Two equal hooks, joined by a bar, swing under a tool's front pin and wedge it upward against a seat. Design one hook. Datum: the coupler's main pin, x forward, y up, in mm.

- Pivot: 25 mm pin at (266, -39).
- Tool pin: 40 mm, at (258, -172). It enters from below once the hooks have swung 14.5 degrees back.
- The joining bar lies at x = 222 to 247, round y = -105. A screw pushes it forward with 30 kN.
- Together the hooks must press the tool pin up with about 50 kN, and take up nearly 2 mm of wear.
- A 16 mm safety pin at (302, -42) must block the hook from opening if the screw slackens.
- Width available to each hook: 26 mm.
- Hammering, grit, no lubrication.
- Yearly need: 120.

Grit and blows wear the lip, so the hook is cut by laser from 25 mm wear steel, 450 HB. Only the ramp is milled; two 6.6 mm holes, drilled because they are too narrow for the laser in so thick a plate, locate the blank for it.

The ramp slopes 13 degrees where it meets the pin. The screw's 30 kN acts 66 mm below the pivot; with a friction of 0.12 this presses the ramp against the pin with about 49 kN, and so the pin up with about 47 kN. With a straight ramp, 8 mm of room behind the pin would seem enough, since 8 × tan 13° gives 1.8 mm of wear to take up. But the hook swings 3.5 degrees to use this room; its lip sinks and its ramp flattens, which costs 0.7 mm. It would take up only 1.1 mm, some 0.8 mm short of the need. So the ramp behind its point of contact, (253.5, -191.5), is an arc of 151.4 mm radius round (287.6, -44), and the throat's wall leaves 11 mm of room, at x = 227. The hook can then swing 4.8 degrees. The arc's centre lies 21.6 mm ahead of the pivot, and so rises by 21.6 × sin 4.8° = 1.8 mm; it also moves a little forward, which lifts the pin 0.1 mm more. That takes up 1.9 mm, with the same force.

At the throat's upper corner the hook is narrowest, about 31 mm. Its share of 25 kN leans back with the ramp and its friction, passes 51 mm from that section's middle, and gives some 350 MPa, still far below the steel's yield strength of over 1000 MPa.

A tail reaches forward over the safety pin with 1.5 mm to spare. If the screw slackens, the hook turns only about 2.5 degrees before the tail lands, and the lip is still under the tool pin.

The pivot hole is reamed in line with the other hook after welding.

The model, in build123d:

```python
"""Latch hook."""

import math
from build123d import *

PIN = 40
PIN_PLAY = 0.08
TOOL_PIN, TOOL_PIN_GAP = (63, -172), 195
FRONT_PIN = (TOOL_PIN[0] + TOOL_PIN_GAP, TOOL_PIN[1])
GRIP_R = (PIN - PIN_PLAY) / 2 + 0.01
RAMP_ANGLE = 13
RAMP_R, RAMP_TURN = 151.4, 6  # the ramp's hollow behind the pin's point of contact; the last wear is taken up 5 degrees along it
RAMP_END = 276
THROAT_ROOM = 11
TOOLING_HOLE = 6.6
LATCH_TOOLING = [(258, -70), (263, -214)]
LATCH_PIVOT = (266, -39)
LATCH_PIN = 25
LATCH_T = 25
SAFETY_AT = (302, -42)
SAFETY_D = 16
TAIL_CLEAR = 1.5
LATCH_TAIL_Y = SAFETY_AT[1] + SAFETY_D / 2 + TAIL_CLEAR
LATCH_BACK = [(286, -105, 40), (290, LATCH_TAIL_Y, 3), (306, LATCH_TAIL_Y, 2), (299, -22, 4), (270, -9, 25), (241, -20, 20), (188, -178, 50), (210, -232, 35), (RAMP_END, -230, 12)]


def polar(length, angle):
    return Vector(length, 0).rotate(Axis.Z, angle)


def on_line(a, b, x):
    """The point at x on the line through a and b."""
    return x, a[1] + (b[1] - a[1]) * (x - a[0]) / (b[0] - a[0])


def belt(circles, inset=0):
    """The face inside a belt that runs anticlockwise round circles; a negative radius is a hollow, none a corner."""
    circles = [(Vector(*c[:2]), c[2] - inset if len(c) > 2 else 0) for c in circles]
    runs, edges = [], []
    for (a, ra), (b, rb) in zip(circles, circles[1:] + circles[:1]):
        way = (b - a).normalized().rotate(Axis.Z, math.degrees(math.asin((ra - rb) / (b - a).length)))
        out = Vector(way.Y, -way.X)
        runs.append((a + out * ra, b + out * rb, way))
    for (start, end, way), (following, _, _) in zip(runs, runs[1:] + runs[:1]):
        edges.append(Edge.make_line(start, end))
        if (following - end).length > 1e-6:
            edges.append(Edge.make_tangent_arc(end, way, following))
    face = Face(Wire(edges))
    return face if face.normal_at().Z > 0 else -face


def outline(corners):
    """A polygon with rounded corners."""
    spots, circles = [Vector(*c[:2]) for c in corners], []
    for k, corner in enumerate(corners):
        before, after = (spots[k] - spots[k - 1]).normalized(), (spots[(k + 1) % len(spots)] - spots[k]).normalized()
        radius = math.copysign(corner[2], before.cross(after).Z) if len(corner) > 2 else 0
        centre = spots[k] + (before + after).rotate(Axis.Z, 90) * (radius / (1 + before.dot(after)))
        circles.append((centre.X, centre.Y, radius))
    return belt(circles)


def holes(d, spots, plane=Plane.XY, depth=None):
    """Through holes, or blind ones that go from the plane against its normal."""
    with Locations(*[plane.location * Pos(*spot) for spot in spots]):
        Cylinder(d / 2, depth or 4000, align=(Align.CENTER, Align.CENTER, Align.MAX if depth else Align.CENTER), mode=Mode.SUBTRACT)


def ramp_line(stock=0):
    """The latch's lip, from its tip into the throat. Its hollow keeps lifting the pin as the latch swings on with wear."""
    touch, throat = Vector(*FRONT_PIN) - polar(GRIP_R - stock, 90 - RAMP_ANGLE), FRONT_PIN[0] - PIN / 2 - THROAT_ROOM
    radius = RAMP_R - stock
    bend = touch - polar(radius * math.tan(math.radians(RAMP_TURN / 2)), -RAMP_ANGLE)  # where the tangents at the hollow's ends meet
    tip = on_line(tuple(touch), tuple(touch + polar(1, -RAMP_ANGLE)), RAMP_END)
    root = on_line(tuple(bend), tuple(bend + polar(1, -RAMP_ANGLE - RAMP_TURN)), throat)
    return [tip, (bend.X, bend.Y, radius), (*root, 12), (throat, FRONT_PIN[1] + PIN / 2)]


stock = 0

tip, bend, root, throat = ramp_line(stock)
with BuildPart() as part:
    extrude(outline([*LATCH_BACK, tip, bend, root, (*throat, 25)]), LATCH_T)
    holes(LATCH_PIN, [LATCH_PIVOT])
    holes(TOOLING_HOLE, LATCH_TOOLING)

result = part.part
```
